- Covers one 400 A breaker in a switch panel, and carries its handle and two lamps.
- Datum: lower left corner of the opening, which is 184 mm wide and 961 high in a flat front sheet.
- Hinges: left, axis at x = −18.5, 17 mm in front of the sheet; 60 mm long, centred at z = 80 and 881.
- Latches: quarter-turn, 20 mm barrels with two flats 18 mm apart, at x = 168, z = 16, 477 and 942. Their cams catch behind the sheet.
- Handle: 33.6 mm round boss at x = 92, z = 599, with M4 threads 27 mm above and below. It is turned with 8 N m.
- Lamps: standard 22 mm devices at x = 58 and 126, z = 893.
- Room: x from −14.5 to 202.5, z from −18 to 994. The door's face stands 20 mm in front of the sheet.
- Inside a kiosk; 360 a year.

This is a tray of 2 mm DC01 sheet, 212 x 981 x 19 mm. All holes are cut flat, then four edges are folded back. At 360 a year that avoids a press tool.

The tray overlaps the opening by 14 mm at the sides and 10 mm above and below. Its 19 mm flanges stiffen a tall, narrow door and end 1 mm from the front sheet, so they hide the gap without rubbing. The left flange also gives the hinges a face to be welded to. On the right, 4.5 mm remains to the limit of the room.

Holes follow what each device needs:

- Latch holes have two flats, so that the barrels can't turn with their knobs.
- The handle's 34 mm hole is round and can't resist turning. Two 4.5 mm screw holes do that: 8 N m over 54 mm is about 150 N on each screw.
- Lamp holes are the standard 22.5 mm.

The part in CadQuery (millimetres):

```python
"""Feeder door. Its face is at y = 0, with y inward; the brief's datum is at x = 14, y = 20, z = 326."""

import cadquery as cq

SKIN_T = 2
CLEAR = {4: 4.5, 5: 5.5, 6: 6.6, 8: 9, 10: 11, 12: 13.5, 16: 17.5}  # ISO 273 clearance holes
PANEL_DOOR_DEEP = 19
LATCH_IN = 30
LATCH_HOLE = (20.2, 18.2)
FEEDER_DOOR_W = 212
FEEDER_DOOR_Z = (316, 1297)
FEEDER_LATCH_ZS = (342, 803, 1268)
HANDLE_Z = 925
FEEDER_LAMP_Z = 1219
FEEDER_LAMP_DX = 34
HANDLE_HOLE, HANDLE_SCREW_DZ = 34, 27
DEVICE_HOLE = 22.5


def both(half):
    return (-half, half)


def holes(d, centres):
    return cq.Workplane("XZ").pushPoints(centres).circle(d / 2).extrude(-SKIN_T)


def double_d(d, flats, x, zs):
    """A circle with two flats, against turning."""
    strip = (
        cq.Workplane("XZ", origin=(x, 0, (min(zs) + max(zs)) / 2))
        .rect(flats, max(zs) - min(zs) + 2 * d)
        .extrude(-SKIN_T)
    )
    return holes(d, [(x, z) for z in zs]).intersect(strip)


def trough(wide, deep, length, t, r):
    """A folded U along y, its back on z = 0."""
    inside = (
        cq.Workplane("XY", origin=(0, 0, t))
        .box(wide - 2 * t, length, deep, centered=(True, True, False))
        .edges("|Y and <Z")
        .fillet(r)
    )
    return (
        cq.Workplane("XY")
        .box(wide, length, deep, centered=(True, True, False))
        .edges("|Y and <Z")
        .fillet(r + t)
        .cut(inside)
    )


def pan(wide, high, deep, t):
    """A sheet with four flanges folded up, relieved at the bends and meeting corner to corner."""
    gap, bend = 0.2, 2 * t
    sides = trough(wide, deep, high - 2 * bend, t, t)
    ends = trough(high, deep, wide - 2 * bend, t, t).rotate((0, 0, 0), (0, 0, 1), 90)
    side_flanges = (
        cq.Workplane("XY", origin=(0, 0, bend))
        .pushPoints([(x, 0) for x in both((wide - t) / 2)])
        .rect(t, high - 2 * (t + gap))
        .extrude(deep - bend)
    )
    end_flanges = (
        cq.Workplane("XY", origin=(0, 0, bend))
        .pushPoints([(0, y) for y in both((high - t) / 2)])
        .rect(wide - 2 * (t + gap), t)
        .extrude(deep - bend)
    )
    return sides.union(ends).union(side_flanges).union(end_flanges)


def panel_door(wide, zs, latch_zs):
    """A tray with its hinged edge at x = 0 and the hinge axis 4.5 outside it, with a double-D hole for each latch."""
    return (
        pan(wide, abs(zs[1] - zs[0]), PANEL_DOOR_DEEP, SKIN_T)
        .rotate((0, 0, 0), (1, 0, 0), -90)
        .translate((wide / 2, 0, sum(zs) / 2))
        .cut(double_d(*LATCH_HOLE, wide - LATCH_IN, latch_zs))
    )


def make_feeder_door():
    middle = FEEDER_DOOR_W / 2
    return (
        panel_door(FEEDER_DOOR_W, FEEDER_DOOR_Z, FEEDER_LATCH_ZS)
        .cut(holes(DEVICE_HOLE, [(middle + dx, FEEDER_LAMP_Z) for dx in both(FEEDER_LAMP_DX)]))
        .cut(holes(HANDLE_HOLE, [(middle, HANDLE_Z)]))
        .cut(holes(CLEAR[4], [(middle, HANDLE_Z + dz) for dz in both(HANDLE_SCREW_DZ)]))
    )


result = make_feeder_door()
```
